The drone lands on two of these, one at each side; one design should serve both. It weighs 170 g, and a hard landing counts as five times that, about 2 N on each of four fixing places.

Take the belly's seat plane as height 0 and the body's centre as origin, x sideways, in mm. On each side there are two recesses at y ±37, 5.7 wide, from x 23.2 to 37.1. Each has a hole 2.4 across and 2.8 deep at x 26, and a pilot for a 1.4 x 6 screw at x 31.5.

The battery door's heels hang 6.6 below the seat plane, and 20 must stay clear under them. The door, 27.4 wide, swings down in the middle. The craft should not tip over on carpet or short grass. 100,000 a year.

Two legs and a runner are moulded as one piece in PP, which gives on a hard landing. The piece is symmetrical fore and aft, so a half turn makes it fit the other side.

The sole lies 30.5 mm below the seat plane. That leaves just under 24 mm beneath the heels, above the 20 asked for.

The legs slope outward and put the runner's middle at x 62.7, so the two runners stand 125 mm apart at their middles and resist tipping. Each leg is 5.5 mm wide at the belly and, with its draft, about 6.1 mm at the runner. It tapers from about 3 mm thick at the belly to 1.4 mm at the runner, since the landing load bends it most at the top.

The runner is 9 mm wide and 1.3 mm thick, to spread the load on carpet. It is bowed in plan and has three slots.

Each foot is 1.8 mm thick. A 2.2 mm peg locates it, and one screw holds it. The mould parts at the sole, with a ramp under each leg, so it needs no slide.

CAD program (CadQuery, mm):

```python
"""Skid. Drawn on the floor, on the +x side."""

import math
import cadquery as cq

SEAM = 48
DRAFT = 0.6  # on the pieces
LEAD = 0.3  # lead-in chamfers
SHELL_SCREW = (1.4, 6, 1.15, 1.6)
RUNNER_X, RUNNER_R, RUNNER_W, RUNNER_T, RUNNER_ARC = 62.7, 115, 9, 1.3, 24
RUNNER_SLOT_W, RUNNER_SLOTS = 2.2, [(-22, -9.5), (-6.8, 6.8), (9.5, 22)]
LEG_Y, LEG_W, LEG_T, LEG_TOP_X, LEG_LOW_X = 37, 5.5, 1.8, 35, 49.5
FOOT_SEAT, FOOT_X, FOOT_PEG_X, FOOT_SCREW_X, FOOT_PEG_D, FOOT_PEG_L = -17.5, 23.5, 26, 31.5, 2.2, 2.5
SLOPE = math.tan(math.radians(DRAFT))


def polar(r, angle, x=0):
    return x + r * math.cos(math.radians(angle)), r * math.sin(math.radians(angle))


def leg_line():
    """The underside of a skid's leg from its foot on the belly to the floor, as x and z."""
    z = SEAM + FOOT_SEAT - LEG_T
    return [(FOOT_X, z), (LEG_TOP_X - 1, z), (LEG_LOW_X, 0)]


top, centre = SEAM + FOOT_SEAT, RUNNER_X - RUNNER_R


def at(r, angle):
    return polar(RUNNER_R + r, angle, centre)


# The leg widens toward the floor
tip, root = top + 1, -1
narrow = LEG_W / 2
wide = narrow + (tip - root) * SLOPE
width = (
    cq.Workplane("YZ")
    .polyline([(-wide, root), (wide, root), (narrow, tip), (-narrow, tip)])
    .close()
    .extrude(2 * LEG_LOW_X)
)
peg = (
    cq.Workplane("XY", origin=(FOOT_PEG_X, 0, top))
    .circle(FOOT_PEG_D / 2)
    .extrude(FOOT_PEG_L)
    .faces(">Z")
    .chamfer(LEAD)
)
screw_hole = (
    cq.Workplane("XY", origin=(FOOT_SCREW_X, 0, top))
    .circle(SHELL_SCREW[3] / 2)
    .extrude(-LEG_T)
)
leg = (
    cq.Workplane("XZ")
    .polyline(
        leg_line()
        + [
            (LEG_LOW_X + 4, 0),
            (LEG_LOW_X + 4, RUNNER_T),
            (LEG_LOW_X + 0.9, RUNNER_T),
            (LEG_TOP_X + LEG_T - 0.3, top),
            (FOOT_X, top),
        ]
    )
    .close()
    .extrude(LEG_W, both=True)
    .intersect(width)
    .union(peg)
    .cut(screw_hole)
)

half, arc = RUNNER_W / 2, RUNNER_ARC
skid = (
    cq.Workplane("XY")
    .moveTo(*at(-half, -arc))
    .threePointArc(at(-half, 0), at(-half, arc))
    .bezier(
        [at(-half, arc + 1.5), at(3, arc + 6), at(half, arc + 3), at(half, arc)],
        includeCurrent=True,
    )
    .threePointArc(at(half, 0), at(half, -arc))
    .bezier(
        [at(half, -arc - 3), at(3, -arc - 6), at(-half, -arc - 1.5), at(-half, -arc)],
        includeCurrent=True,
    )
    .close()
    .extrude(RUNNER_T)
)

inner, outer = 0.6 - RUNNER_SLOT_W / 2, 0.6 + RUNNER_SLOT_W / 2
for start, end in RUNNER_SLOTS:
    middle = (start + end) / 2
    slot = (
        cq.Workplane("XY")
        .moveTo(*at(inner, start))
        .threePointArc(at(inner, middle), at(inner, end))
        .tangentArcPoint(at(outer, end), relative=False)
        .threePointArc(at(outer, middle), at(outer, start))
        .tangentArcPoint(at(inner, start), relative=False)
        .close()
        .extrude(RUNNER_T)
    )
    skid = skid.cut(slot)

for y in (-LEG_Y, LEG_Y):
    skid = skid.union(leg.translate((0, y, 0)))

result = skid
```
